The thumb of a toy robot hand needs a gear on top of its shaft. The gear turns the thumb and keeps it from dropping out of its bearing. 100 a year; its top is in view.

Datum: the thumb's axis, Z up from the end of its shaft.
- Driving gear: 26 teeth, module 1.25, 20° involute, centre 34.375 mm away. It drives with up to 10 N and swings the thumb 47°.
- Thumb's shaft: 12.1 mm in diameter. Its socket is 5.7 mm wide down to 17.4 mm and tapers for another 2 mm. A keyway 1.8 mm wide reaches 4.3 mm from the axis and is 8.6 mm deep at that edge.
- Keyway's direction: 172.4° counter-clockwise from the middle tooth, seen from above.
- A 2 mm cross pin passes through the socket at Z −15.8, parallel to the keyway and 0.6 mm to the left of the axis, looking out along the keyway.
- Fixed bearing tube round the shaft: 16.2 mm outside, top at Z −0.3.
- Recess: 19.8 mm radius about the axis.

The centre distance leaves a pitch radius of 18.125 mm, which is that of a 29-tooth wheel. For 47° the mesh moves through only 3.8 tooth pitches, so I keep seven teeth and cut the rest away.

The hub is 16.2 mm across. It rests on the shaft's end and overhangs the bearing tube, so the thumb can't drop.

A peg 5.5 mm in diameter and 18 mm long reaches down to the cross pin, which locks it. The torque goes through a key 1.6 mm wide. At 10 N it is 10 × 18.1 = 181 N mm. About 3.4 mm from the axis that is 53 N, or 4 MPa in shear over 1.6 × 8 mm. The key also sets the thumb's angle to the teeth.

It is solid PLA, printed show face down with the peg upright, so the peg comes out round and needs no support. The cross hole is drilled 2.05 mm. With the little finger's ring fully forward, one scored line on the face points at the driving gear's centre when the train is timed correctly.

The part in FreeCAD (millimetres):

```python
"""Segment gear. Z = 0 on its underside, the middle tooth on -Y."""

import math
import FreeCAD as App
import Part
from FreeCAD import Vector

LEAD = 0.3
RUN_HOLE = 2.05  # drilled right through the peg; the cross pin slides in by hand, and the thumb shuts it in at both ends
PITCH = 20.7
FINGERS = {
    "index": dict(y=PITCH, x=50.7, brow=47.2, tip=52.5, pull=8.8),
    "middle": dict(y=0, x=52.0, brow=48.0, tip=53.7, pull=4.5),
    "little": dict(y=-PITCH, x=48.8, brow=46.2, tip=51.4, pull=1.4),
}
MODULE, PRESSURE, ADDENDUM, DEDENDUM, THINNING = 1.25, 20, 1.1, 1.5, 0.08
GEAR_TEETH = 26
SECTOR_TEETH = 29
SECTOR_CUT = 7
GEAR_R, SECTOR_R, TOOTH_PITCH = MODULE * GEAR_TEETH / 2, MODULE * SECTOR_TEETH / 2, MODULE * math.pi
GEAR_AT, THUMB_BEARING = (24.5, -1.3), 110
GEAR_Z = 11.9
GEAR_T = 2.7
DIMPLE_D = 3
DIMPLE_H = 1.6
SCORE_W, SCORE_H = 0.8, 0.6
RACK_X = 27
BOSS_D = 16.2
HUB_TOP_D, HUB_LAND, HUB_GROOVE = 11.8, 0.5, (2.4, 3.1)
HUB_TIE = 0.8
SECTOR_DIMPLES = [(-5.7, -8.1), (2.9, -10.4)]
SECTOR_SCORES = [((1.2, -4.2), (1.8, -6.4)), ((0, -11.8), (-2.6, -12.8))]  # timing: with the little ring forward, the first points at the big gear's centre
PEG_D, PEG_L, PEG_NOSE = 5.5, 18, 0.8  # the peg reaches down to the hole in the thumb's root
PEG_KEY, PEG_KEY_L = (1.6, 4.1), 8
THUMB_AIM = -88
THUMB_DIMPLE = (-4.8, -0.6, -3.9)
ORIGIN, UP = Vector(0, 0, 0), Vector(0, 0, 1)


def outline(*corners):
    """A closed outline, counter-clockwise through points (x, y) and round circles (x, y, r)."""
    spots = [(Vector(c[0], c[1], 0), c[2] if len(c) > 2 else 0) for c in corners]
    ahead = spots[1:] + spots[:1]
    normals = [math.atan2(q.y - p.y, q.x - p.x) - math.acos((r - s) / p.distanceToPoint(q)) for (p, r), (q, s) in zip(spots, ahead)]
    on = lambda p, r, a: p + Vector(r * math.cos(a), r * math.sin(a), 0)
    edges = []
    for (p, r), (q, s), before, n in zip(spots, ahead, normals[-1:] + normals, normals):
        if r:
            sweep_by = (n - before) % math.tau
            edges.append(Part.Arc(on(p, r, before), on(p, r, before + sweep_by / 2), on(p, r, n)).toShape())
        edges.append(Part.LineSegment(on(p, r, n), on(q, s, n)).toShape())
    return Part.Face(Part.Wire(edges))


def turned(*profile):
    """A solid turned about Z from a closed profile of points (x, z)."""
    points = [Vector(x, 0, z) for x, z in profile]
    return Part.Face(Part.makePolygon(points + points[:1])).revolve(ORIGIN, UP, 360)


def through(at, y0, y1, d, lead=LEAD):
    """A pivot hole along Y with a lead-in at both mouths."""
    r, half = d / 2, abs(y1 - y0) / 2
    # the lead-ins run on past the mouths, clear of the part
    hole = turned((0, -half - lead), (r + 2 * lead, -half - lead), (r, lead - half),
                  (r, half - lead), (r + 2 * lead, half + lead), (0, half + lead))
    hole.Placement = App.Placement(Vector(at[0], (y0 + y1) / 2, at[1]), App.Rotation(Vector(1, 0, 0), 90))
    return hole


def teeth(count, angles):
    """Involute teeth of a wheel of count teeth, on the given angles, with the root circle."""
    pitch_r, alpha = MODULE * count / 2, math.radians(PRESSURE)
    base_r, root_r, tip_r = pitch_r * math.cos(alpha), pitch_r - DEDENDUM, pitch_r + ADDENDUM
    involute = lambda a: math.tan(a) - a
    half = lambda r: (TOOTH_PITCH / 2 - THINNING) / (2 * pitch_r) + involute(alpha) - involute(math.acos(min(base_r / r, 1)))
    radii = [root_r + (tip_r - root_r) * k / 5 for k in range(6)]
    flank = [Vector(r * math.cos(half(r)), r * math.sin(half(r)), 0) for r in radii]
    other = [Vector(p.x, -p.y, 0) for p in flank]
    curves = []
    for points in (other, flank):
        curve = Part.BSplineCurve()
        curve.interpolate(points)
        curves.append(curve.toShape())
    foot = Vector(root_r - 1, 0, 0)
    tooth = Part.Face(Part.Wire([
        curves[0],
        Part.Arc(other[-1], Vector(tip_r, 0, 0), flank[-1]).toShape(),
        curves[1],
        Part.LineSegment(flank[0], foot).toShape(),
        Part.LineSegment(foot, other[0]).toShape(),
    ])).extrude(Vector(0, 0, GEAR_T))
    wheel = Part.makeCylinder(root_r, GEAR_T)
    return wheel.multiFuse([tooth.rotated(ORIGIN, UP, angle) for angle in angles]).removeSplitter()


def peg():
    """The segment gear's peg, down from Z = 0, the key toward the back of the thumb."""
    r, (key_w, key_reach) = PEG_D / 2, PEG_KEY
    pin = turned((0, -PEG_L), (r - PEG_NOSE, -PEG_L), (r, PEG_NOSE - PEG_L), (r, 0), (0, 0))
    low = -PEG_KEY_L
    corners = [(-key_reach, low), (0, low - key_reach), (0, 0), (-key_reach, 0), (-key_reach, low)]
    key = Part.Face(Part.makePolygon([Vector(x, -key_w / 2, z) for x, z in corners])).extrude(Vector(0, key_w, 0))
    return pin.fuse(key).removeSplitter()


GEAR_STEP = 360 / GEAR_TEETH
GEAR_TURN = -90 + math.degrees((RACK_X - FINGERS["little"]["pull"] - TOOTH_PITCH / 2 - GEAR_AT[0]) / GEAR_R) + 7 * GEAR_STEP
GEAR_SPACE = (GEAR_TURN - THUMB_BEARING) % GEAR_STEP - GEAR_STEP / 2
SECTOR_TURN = THUMB_BEARING - 90 - GEAR_SPACE * GEAR_R / SECTOR_R - 360 / SECTOR_TEETH
PEG_TURN = THUMB_AIM - SECTOR_TURN

step, tip_r = 360 / SECTOR_TEETH, SECTOR_R + ADDENDUM
first, hub_r = SECTOR_CUT // 2 * step - 90, BOSS_D / 2
out = lambda r, a: (r * math.cos(math.radians(a)), r * math.sin(math.radians(a)))
last = first - (SECTOR_CUT - 1) * step

gear = teeth(SECTOR_TEETH, [first - k * step for k in range(SECTOR_CUT)])
sector = outline(out(4, first - 100), (*out(SECTOR_R - 4.2, last - 12), 2), out(tip_r + 0.5, last - 3), out(2 * tip_r, (first + last) / 2), (*out(tip_r - 0.7, first - 0.7), 0.7), out(4, first + 30))
gear = gear.common(sector.extrude(Vector(0, 0, GEAR_T)))
hub = turned((0, 0), (hub_r, 0), (hub_r, HUB_LAND), (HUB_TOP_D / 2, GEAR_T), (0, GEAR_T))
gear = gear.fuse(hub).removeSplitter()

floor = Vector(0, 0, GEAR_T - SCORE_H)
groove = Part.makeCylinder(HUB_GROOVE[1], SCORE_H, floor).cut(Part.makeCylinder(HUB_GROOVE[0], SCORE_H, floor))
groove = groove.cut(Part.makeBox(HUB_TIE, hub_r, SCORE_H, floor + Vector(-HUB_TIE / 2, -hub_r, 0)))
gear = gear.cut(groove)
for a, b in SECTOR_SCORES:
    score = outline((*a, SCORE_W / 2), (*b, SCORE_W / 2)).extrude(Vector(0, 0, SCORE_H))
    gear = gear.cut(score.translated(floor))
for x, y in SECTOR_DIMPLES:
    gear = gear.cut(Part.makeCylinder(DIMPLE_D / 2, DIMPLE_H, Vector(x, y, GEAR_T - DIMPLE_H)))

gear = gear.fuse(peg().rotated(ORIGIN, UP, PEG_TURN)).removeSplitter()
pin_hole = through((-THUMB_DIMPLE[1], THUMB_DIMPLE[2] - GEAR_Z), -PEG_D / 2, PEG_D / 2, RUN_HOLE)
gear = gear.cut(pin_hole.rotated(ORIGIN, UP, PEG_TURN - 90))

result = gear.removeSplitter()
Part.show(result)
```
